An upright thruster of an ROV has to stand on the deck beside its well. We need the piece that carries it.

Datum: deck top z = 0; the thruster's mounting face is the upright plane y = 0, with the thruster on the -y side, its axis at y = -241 and x = 0. The thruster is held by two M6 screws at z = 62 and 152. Between them its connector (22 mm over the corners) at z = 100 and its oil coupling (14 mm over the corners) at z = 78 point through the plane toward +y. The deck offers two M8 threads at x = ±20, y = 48. A cover closes the space at z = 237.

The thruster pushes 300 N up or down. Everything is in sea water. Two per vehicle make 24 a year.

A face at right angles to the deck with a load 241 mm out in front is a job for an angle section. I saw 130 mm of 6061 angle, 177.8 x 76.2 x 9.53 mm, and drill it, with no welding to distort the face.

The tall leg takes the two M6 screws in 6.6 mm holes, and has openings of 24 and 15 mm that let the connector and coupling through. The short leg points away from the thruster and takes two M8 screws in 9 mm holes.

Upward thrust bends the foot most along the line of its screws: 300 N x 289 mm = 87 N m. Less the two holes, 112 mm of width remains, with 1,695 mm³ of section modulus, so the stress is 51 MPa. The top at 178 mm stays well under the cover.

The model, in CadQuery:

```python
"""Thruster angle."""

import cadquery as cq

DECK_Z = 758
DECK_T = 9.53
MOUNT_BOLTS = (-42, 48)
MOUNT_PLUG = -4
MOUNT_OIL = -26
UPRIGHT_Z, ANGLE_W, ANGLE_H, ANGLE_L = 862, 76.2, 177.8, 130

ANGLE_BOLTS = [(x, 48) for x in (-20, 20)]
ANGLE_HOLES = [*[(z, 6.6) for z in MOUNT_BOLTS], (MOUNT_PLUG, 24), (MOUNT_OIL, 15)]

angle = (
    cq.Workplane("YZ")
    .polyline([(0, 0), (ANGLE_W, 0), (ANGLE_W, DECK_T), (DECK_T, DECK_T), (DECK_T, ANGLE_H), (0, ANGLE_H)])
    .close()
    .extrude(ANGLE_L / 2, both=True)
)

for z, d in ANGLE_HOLES:
    angle = angle.cut(
        cq.Workplane("XZ").center(0, UPRIGHT_Z - DECK_Z + z).circle(d / 2).extrude(-DECK_T)
    )

angle = angle.cut(cq.Workplane("XY").pushPoints(ANGLE_BOLTS).circle(9 / 2).extrude(DECK_T))

result = angle
```
